A truck battery of 24 lead-acid cells, 33 kg each, stands in a steel tray whose walls leave 345 × 1,203 mm inside, and this part closes the bottom, level with the walls' lower edges. In the truck it rests on a flat plate, but when the tray is hoisted by its ends it carries all 792 kg between the long walls, and spilled acid must stay inside. One hundred are needed a year.

Resting in the truck, almost any sheet would do. Hoisting sets the thickness. The cells weigh 7.8 kN, or 18.7 kPa over the floor, and the short span between the long walls is 345 mm. In 6 mm plate a simply supported strip sees 46 MPa and sags 0.9 mm. In 4 mm it would sag about 3 mm, and the cells would lean on each other and strain their connectors.

So it is a plain rectangle of 6 mm S235, 345 × 1,203 mm, cut by laser. It fills the opening without play, so the four walls are set up against its edges and welded to it. The seam runs all round from below, because a bead inside would lift the cells, which stand only 2 mm from the long walls. The edges are drawn square, and grinding would leave only what the arc happened to melt between floor and wall. So the floor's lower edges must get a bevel of 3 mm at 45° before welding, which the seam fills. Flush with the walls' lower edges, and with the seam ground flush too, it lies flat on the plate below, and the cells' weight goes straight through.

It has no holes or ribs. Holes would let acid out, and ribs would lift the cells or the tray. Paint goes on after welding, so the seams are covered too. Inside, a fine slit stays open between floor and walls, and acid would creep into it, so it is filled with acid-proof epoxy and wiped off level before painting.

The model, in build123d:

```python
"""Tray floor."""

from math import dist
from build123d import *

X, Y, Z = Vector(1, 0, 0), Vector(0, 1, 0), Vector(0, 0, 1)
TRAY_X = (-362, -7)
TRAY_L = 1223
TRAY_END_T = 10
TRAY_SIDE_T = 5
TRAY_FLOOR_T = 6


def both(half):
    return -half, half


def across(axis, level):
    """The sketch plane square to an axis. Its coordinates are the other two, in the order x, y, z."""
    return {"x": Plane.YZ.offset(level), "y": Plane.XZ.offset(-level), "z": Plane.XY.offset(level)}[axis]


def way(axis, span):
    return {"x": X, "y": Y, "z": Z}[axis] * (1 if span[1] > span[0] else -1)


def outline(corners):
    """A polygon; a third number rounds that corner."""
    with BuildSketch(mode=Mode.PRIVATE) as s:
        Polygon(*[c[:2] for c in corners], align=None)
        for radius in sorted({c[2] for c in corners if len(c) > 2 and c[2]}):
            fillet([v for v in s.vertices() if any(c[2:] == (radius,) and dist(c[:2], (v.X, v.Y)) < 1e-4 for c in corners)], radius)
    return s.sketch


def rect(u, v, r=0):
    return [(u[0], v[0], r), (u[1], v[0], r), (u[1], v[1], r), (u[0], v[1], r)]


def prism(axis, span, section, mode=Mode.ADD):
    """Extrudes a sketch, or a list of corners, along an axis."""
    sketch = outline(section) if isinstance(section, list) else section
    extrude(across(axis, span[0]) * sketch, abs(span[1] - span[0]), dir=way(axis, span), mode=mode)


def block(x, y, z, r=0, mode=Mode.ADD):
    prism("z", z, rect(x, y, r), mode)


with BuildPart() as p:
    block((TRAY_X[0] + TRAY_SIDE_T, TRAY_X[1] - TRAY_SIDE_T), both(TRAY_L / 2 - TRAY_END_T), (0, TRAY_FLOOR_T))

result = p.part
```
